Twelve countersunk M5 screws hold each large seam of a robot arm, and this part covers them against dust and snagging. It sits on a cylindrical seat of 148 mm diameter, which at the tightest seam is 13 mm wide; measured from the seam's edge, the screws' centres lie at 6.5 mm and their countersinks are 11.6 mm across. To get there it passes over a 152 mm shoulder, and it may stand up to 2 mm proud of that shoulder. It has to come off by hand for service and go back on, in a dry indoor hall. Yearly need: 75.

A plain rubber ring does all of this without a fastener. EPDM stretches over the 152 mm shoulder by about 4 % and closes again on the seat.

I cut it 145.6 mm inside, so that on the 148 mm seat it stays stretched by 1.6 %: enough to stay put, and light enough to roll off by hand. The wall is 3.2 mm, which leaves the ring about 1 mm proud of the shoulder.

The countersinks reach from 0.7 to 12.3 mm behind the seam's edge. A width of 12.5 mm covers them and still drops into the 13 mm seat.

For 75 rings a year a mould makes no sense. Slices from extruded sleeve have the same section all round and need only two straight cuts.

The model, in CadQuery:

```python
"""Large band."""

import cadquery as cq

BAND_T = 2
BAND_STRETCH = 1.2

port_d = 148
band = 12.5
band_d = port_d + 2 * BAND_T


def tube(d, wall, length):
    return cq.Workplane("XY").circle(d / 2).circle(d / 2 - wall).extrude(length)


result = tube(band_d, BAND_T + BAND_STRETCH, band)
```
